Above a 10 mm plate in a sanding head sits the upper of two spindle bearings, 12 x 28 x 8, and it needs a holder. Taking the plate's top as zero, the bearing lies from 4 to 12 mm up, and a 28 mm pilot from the housing below the plate rises 3 mm and should centre the holder. Four M4 screws on a 36 mm circle pass down into that housing. The bearing's outer ring carries two O-rings, slides in by hand, and passes on 190 N upward (150 N from sanding, and 40 N from a spring washer under the lower bearing that preloads the pair) and about 130 N sideways; a 17 mm inner ring and a 15 mm shaft turn inside it. A rubber bellows with a 44 mm cuff, 12 mm long, is tied round the holder, and other parts come down to 25 mm. Yearly quantity: 200.

One bore can do two jobs here. The 28.01 mm bearing seat is 12 mm deep and starts at the plate, so its first 3 mm fit over the housing's pilot. The bearing is then centred by its own seat. Seat, sole and outside are turned in one chucking from 6061.

A 3 mm lip at the top takes the upward force. It bears on the outer ring over about 140 mm², which gives 1.4 MPa. Its 20 mm opening leaves 1.5 mm round the inner ring.

The seat's mouth has a 30° lead-in, so the O-rings are squeezed gradually and not cut. The outside is 44 mm over 15 mm of height, enough for the bellows' cuff and its tie. With 4 mm screw heads on top it reaches 19 mm, below the 25 mm limit.

CAD program (build123d, mm):

```python
"""Lower collar. Holds the bearing above the lower plate, and takes the contact force into its lip. It is the slim bellows' lower collar."""

import math
from build123d import *

LEAD = 0.5  # lead-in chamfer
CLEAR = {3: 3.4, 4: 4.5, 5: 5.5, 6: 6.6}
BEARING_D = 28
BEARING_SEAT = BEARING_D + 0.01
CREEP_LEAD_ANGLE = 30  # lead-in for the bearing's O-rings at the seat's mouth, from the axis
HOUSING_D = 44
HOUSING_PCD = 36
HOUSING_THROAT = 20
COLLAR_H = 15
COLLAR_LIP = 3
HIGH = (Align.CENTER, Align.CENTER, Align.MAX)


def polar(r, angle, centre=(0, 0)):
    return centre[0] + r * math.cos(math.radians(angle)), centre[1] + r * math.sin(math.radians(angle))


def bolt_circle(pcd, count, start=0, centre=(0, 0)):
    return [polar(pcd / 2, start + 360 * k / count, centre) for k in range(count)]


def broken(corners):
    """The points of a half section (r, z); a third number is that corner's chamfer."""
    points = []
    for before, here, after in zip(corners[-1:] + corners, corners, corners[1:] + corners[:1]):
        for other in (before, after) if len(here) > 2 else ():
            share = here[2] / math.dist(here[:2], other[:2])
            points.append((here[0] + (other[0] - here[0]) * share, here[1] + (other[1] - here[1]) * share))
        if len(here) == 2:
            points.append(here)
    return points


def half_section(corners):
    with BuildSketch(Plane.XZ) as sketch:
        with BuildLine():
            Polyline(broken(corners), close=True)
        make_face()
    return sketch.sketch


def top(z):
    return Plane.XY.offset(z)


def on(face, points):
    """Places on a level face that looks up or down, from the piece's x and y."""
    return [Location(Plane((x, y, face.origin.Z), x_dir=face.x_dir, z_dir=face.z_dir)) for x, y in points]


def drill(places, d, depth):
    with Locations(*places):
        Cylinder(d / 2, depth, align=HIGH, mode=Mode.SUBTRACT)


HOUSING_SCREWS = bolt_circle(HOUSING_PCD, 4, 45)
LOWER_MOUTH_R = BEARING_SEAT / 2 + LEAD * math.tan(math.radians(CREEP_LEAD_ANGLE))
COLLAR_SECTION = [
    (BEARING_SEAT / 2, LEAD), (LOWER_MOUTH_R, 0), (HOUSING_D / 2, 0, 0.3), (HOUSING_D / 2, COLLAR_H, LEAD), (HOUSING_THROAT / 2, COLLAR_H, LEAD),
    (HOUSING_THROAT / 2, COLLAR_H - COLLAR_LIP), (BEARING_SEAT / 2, COLLAR_H - COLLAR_LIP),
]

with BuildPart() as collar:
    revolve(half_section(COLLAR_SECTION), Axis.Z)
    drill(on(top(COLLAR_H), HOUSING_SCREWS), CLEAR[4], COLLAR_H)

result = collar.part
```
